- Ten of these hold the mouth of a heated steel chamber in the front frame of a CO2 incubator. They carry it and slow the heat that flows into the frame.
- Datum: the corner where the chamber's outer wall meets the back of its outward rim, mm. The bend there has a radius of 5.
- The frame ends in a tab 40 wide and 1.5 thick. Its front face lies 3 behind the rim and its edge 3 from the wall.
- The part is put on the chamber first. The chamber then slides backwards into the frame, so the part must find its way onto the tab.
- A gasket begins 9 from the wall; a heater begins 10 behind the rim.
- At 180 °C the chamber grows forward by 1.6, and outward by about 0.9 at each side and 1.0 at top and bottom.
- Load: 370 N on the four lower ones with a loaded shelf half drawn, so 93 N each.
- 15,000 a year.

Soft, heat resistant and poor at conducting: silicone does all three at 180 °C. The section is the same along its length, so I extrude it and cut it to 40 mm, the width of the tab.

It is an L. One leg, 8 mm wide and 3 mm thick, lies between rim and tab; the other, 9 mm long, lies between wall and tab. Its corner is rounded to 5 mm to sit in the chamber's bend. Both legs stop 1 mm short of gasket and heater.

The second leg is 3 mm thick where the tab bears, but 2.6 mm at the tab's front face, where the bend still takes some of it. Then it slopes to 1.5 mm at its end. That end passes the tab with 1.5 mm to spare, and the slope lifts the chamber into place. The level part is 3 mm long for a 1.5 mm tab, so the tab stays on it almost fully when the chamber grows 1.6 mm forward.

The pressure under the weight is 93 N / (40 x 1.5 mm) = 1.6 MPa. At 180 °C the chamber's outward growth also squeezes the 3 mm of silicone by up to about 1 mm, a third, so the pressure is then higher. How far the silicone settles has to be tested, at 180 °C and with this squeeze.

The model, in OpenSCAD:

```openscad
// Rim pad.

$fn = 96;

THIN = 1;
RIM_R = 5;
RIM_Y = -4;
TAB_GAP = 4;
TAB_W = 40;
TAB_LAND = 3;
RIM_PAD = [9, 6];
FOIL = 1.5;
BAND = THIN + FOIL;

// Bonded under the chamber's rim, ahead of the heater band; its ramp leads it onto a tab of the frame
// x runs outward from the wall's inner face, y backward from the tab's front face; the brief's datum is at [1, -3]
module rim_pad_section() {
    wide = RIM_PAD[0];
    deep = RIM_PAD[1];
    under = RIM_Y + THIN;
    steps = $fn / 4;
    rim = [for (i = [0 : steps])
        let (a = 180 + 90 * i / steps)
        [THIN + RIM_R + RIM_R * cos(a), under + RIM_R + RIM_R * sin(a)]];

    polygon(concat(rim, [
        [wide, under],
        [wide, 0],
        [TAB_GAP, 0],
        [TAB_GAP, TAB_LAND],
        [BAND, deep],
        [THIN, deep]
    ]));
}

linear_extrude(height = TAB_W, center = true)
    rim_pad_section();
```
